The front of a robot vacuum rests on a small caster. Design the roller that runs in it.

- It turns on a fixed stainless pin of 3 mm, 8.5 mm above the floor.
- The caster's pocket is 22.3 mm wide at its mouth, 5.8 mm above the floor, and narrows upward by 1° a side. Its rear corners have a radius of 5 mm. There is 9.5 mm of room round the pin's axis.
- The caster swivels about an upright axis 7 mm ahead of the pin, often on the spot, and must do so easily.
- It carries 7 N at up to 0.3 m/s, over hard floors, grit and rugs, and gets no grease.
- It must not mark floors.

The yearly need is 200,000.

Dry running on steel and grit on the floor point to nylon, PA6, injection moulded.

The radius is 8.5 mm in the middle, as the pin's height demands, and falls to 6.2 mm at the ends. On a hard floor this barrel touches near its middle only, so it scrubs less than a cylinder when the caster swivels. The shape also lets the mould part round the middle, with draft both ways. At 21 mm, the roller has 0.65 mm of room at each side of the pocket's mouth, but only 0.5 mm at the top of its ends, where the pocket is 22 mm wide. The pocket's rounded rear corners stop it first, after about 0.3 mm of play to each side.

The bore narrows from 3.4 mm at the ends to 3.16 mm in the middle, for the two core pins. At 0.3 m/s the roller turns at 0.3 / 0.0085 = 35 rad/s, so the bore slides on the pin at only 35 × 1.5 = 53 mm/s.

A solid barrel would sink as it cools. Ring grooves from both ends core it out, and leave a web 2.4 mm thick in the middle. The wall outside them still grows from 1.3 mm at the ends to 3.7 mm beside the web, as a groove that widened inward would not leave the mould. At 1.5% shrinkage the crown may sink by about 0.015 × 3.7 = 0.06 mm. The barrel falls as much within 2 mm of its middle anyway, so it still runs near there.

CAD program (CadQuery, mm):

```python
"""Caster roller, drawn upright: the pin's axis is z, and the roller's middle lies at z = 0."""

import cadquery as cq

LEFT, RIGHT = -1, 1
SIDES = (LEFT, RIGHT)
CASTER_ROLL_R, CASTER_ROLL_W = 8.5, 21


def turn(profile):
    """A profile (radius, height) revolved about an upright axis."""
    return cq.Workplane("XZ").polyline(profile).close().revolve(360, (0, 0, 0), (0, 1, 0))


half = CASTER_ROLL_W / 2
roller = (
    cq.Workplane("XZ")
    .moveTo(6.2, half)
    .lineTo(1.7, half)
    .lineTo(1.58, 0)
    .lineTo(1.7, -half)
    .lineTo(6.2, -half)
    .threePointArc((CASTER_ROLL_R, 0), (6.2, half))
    .close()
    .revolve(360, (0, 0, 0), (0, 1, 0))
)
for way in SIDES:
    roller = roller.cut(turn([(3, way * half), (4.9, way * half), (4.8, way * 1.2), (3.1, way * 1.2)]))

result = roller
```
